Two identical gears in each foot of a toy robot step the motor's speed down by 3 to 1 apiece, so 800,000 are needed a year. Each runs free on a 2 mm steel pin between bosses 5.1 mm apart. Measured from the first boss, a 10-tooth pinion drives it over the first 2.4 mm, at a centre distance of 10 mm. It then drives a wheel that lies somewhere between 2.6 and 4.8 mm, with 30 teeth at 10 mm or 28 teeth at 9.5 mm. All are module 0.5 with 20° teeth; pinions are shifted outward by 0.3 module and wheels inward by as much. It turns at up to 1,250 rpm in grease. When a child holds the wheels, its output teeth carry 10 N.

Small, quiet and greased once for life: acetal slides well on steel and moulds fine teeth accurately, so wheel and pinion come out of the tool as one piece, with no joint to slip.

The centre distance and ratio call for 30 teeth and 10. Ten teeth would be badly undercut at standard proportions; the outward shift thickens their roots. About 1 mm of material is left between root and bore.

The wheel is 2 mm wide, enough for its light load. The pinion's teeth extend to 4.7 mm, so they cover nearly all of either driven wheel, wherever the gear floats. At 10 N on a 2.2 mm face the bending stress is about 10 / (2.2 × 0.5 × 0.3) = 30 MPa, acceptable for a short stall.

The length leaves 0.4 mm of end play between the bosses. The bore is 2.1 mm, with a chamfered mouth to find the pin.

The part in build123d (millimetres):

```python
"""Compound gear. The wheel's outer face is XY; its pinion points to -Z."""

import math
from build123d import *

DRAFT = 0.6
LEAD_IN = 0.3


def around(r, degrees, centre=(0, 0)):
    return centre[0] + r * math.cos(math.radians(degrees)), centre[1] + r * math.sin(math.radians(degrees))


MODULE, SHIFT, BACKLASH = 0.5, 0.3, 0.1
PINION_TEETH = 10
WHEEL_TEETH = 30
PIN_D = 2
GEAR_W = 2
GEAR_L = 4.7


def tan(degrees):
    return math.tan(math.radians(degrees))


def post(at, d, z0, z1, draft=DRAFT):
    """A round boss or hole that is d across at z0 and widens by the draft toward z1."""
    plane, length = Plane((*at[:2], z0), x_dir=(0.6, 0.8, 0), z_dir=(0, 0, z1 - z0)), abs(z1 - z0)
    return Solid.make_cone(d / 2, d / 2 + length * tan(draft), length, plane) if draft else Solid.make_cylinder(d / 2, length, plane)


def lead_in(at, d, mouth, inward):
    """The chamfer at the mouth of a hole that is d across and runs from there along Z by the sign of inward."""
    return post(at, d - 0.2, mouth + inward * (LEAD_IN + 0.1), mouth - inward * 0.02, 45)


def spur_outline(teeth):
    """Involute teeth of 20 degrees, the first on +X. Pinions are shifted outward, wheels as far inward."""
    shift, pitch = (SHIFT if teeth == PINION_TEETH else -SHIFT) * MODULE, MODULE * teeth / 2
    base, root, tip = pitch * math.cos(math.radians(20)), pitch + shift - 1.25 * MODULE, pitch + shift + MODULE
    involute = lambda r: math.degrees(math.sqrt((r / base) ** 2 - 1) - math.acos(base / r))
    half = lambda r: math.degrees((math.pi * MODULE / 4 + shift * tan(20) - BACKLASH / 4) / pitch) + involute(pitch) - involute(max(r, base))
    edges = []
    for k in range(teeth):
        at = 360 * k / teeth
        up, down = ([around(r, at + way * half(r)) for r in (root, pitch + shift / 2, tip)] for way in (-1, 1))
        edges += [Edge.make_three_point_arc(*up), Edge.make_line(up[2], down[2]), Edge.make_three_point_arc(*down[::-1]), Edge.make_line(down[0], around(root, at + 360 / teeth - half(root)))]
    return Face(Wire(edges))


with BuildPart() as gear:
    extrude(spur_outline(WHEEL_TEETH), GEAR_W, (0, 0, -1))
    extrude(spur_outline(PINION_TEETH), GEAR_L, (0, 0, -1))
    Hole((PIN_D + 0.1) / 2)
    add(lead_in((0, 0), PIN_D + 0.1, 0, -1), mode=Mode.SUBTRACT)

result = gear.part
```
